Link a servo arm to the control horn of an aircraft's elevon. The datum is the centre of the hole in the servo arm, with x along the hole's axis and y toward the horn.

- Servo arm: 2 mm thick, with a 2 mm hole countersunk 0.4 mm at both ends. The link must turn freely in it through 31° each way.
- Horn end: a clamp with a 2 mm cross hole along y, centred at x = 4.1 mm, y = 102 mm. The clamp is 7 mm across, and its screw must be able to grip the link at slightly different lengths.
- Force: up to 23 N, push and pull, at servo stall and full travel.
- The link hangs in the open under the wing, close to wet grass on landing.
- 6,000 a year, two to each aircraft.

Pushing sets the diameter. Over 102 mm, a 1.8 mm steel wire buckles at π² × 190,000 × 0.515 / 102² = 93 N, against 23 N needed. A 1.2 mm wire would buckle at 18 N. The 1.8 mm wire also passes the clamp's 2 mm hole. Spring-hard stainless steel stands the wet.

A Z bend holds the wire in the arm without a clip. The wire crosses the hole, then turns away from the horn into a tail with 4 mm of straight. The centreline radius is 2.7 mm, which leaves 2.8 mm of straight wire between the bends for the 2 mm arm. The countersinks let the bends thread through.

The crossing is 8.2 mm long, so the long leg lies at x = 4.1 mm, in line with the clamp. That leg ends 6.5 mm past the clamp's centre. About 3 mm shows beyond its body for adjustment.

The part in build123d (millimetres):

```python
"""Pushrod. Its origin is in the servo arm's hole."""

from build123d import *

SERVO_AXIS = (-100, -7)
ROD_D = 1.8
ROD_R = 2.7
ROD_X = 4.1
ROD_TAIL = 4
ROD_END = 6.5
HORN_Y = 2
ROD_LENGTH = HORN_Y + ROD_END - SERVO_AXIS[0]

with BuildPart() as rod:
    with BuildLine() as path:
        FilletPolyline((ROD_X, ROD_LENGTH), (ROD_X, 0), (-ROD_X, 0), (-ROD_X, -ROD_R - ROD_TAIL), radius=ROD_R)
    with BuildSketch(Plane((ROD_X, ROD_LENGTH, 0), z_dir=(0, -1, 0))):
        Circle(ROD_D / 2)
    sweep(path=path.wire())

result = rod.part
```
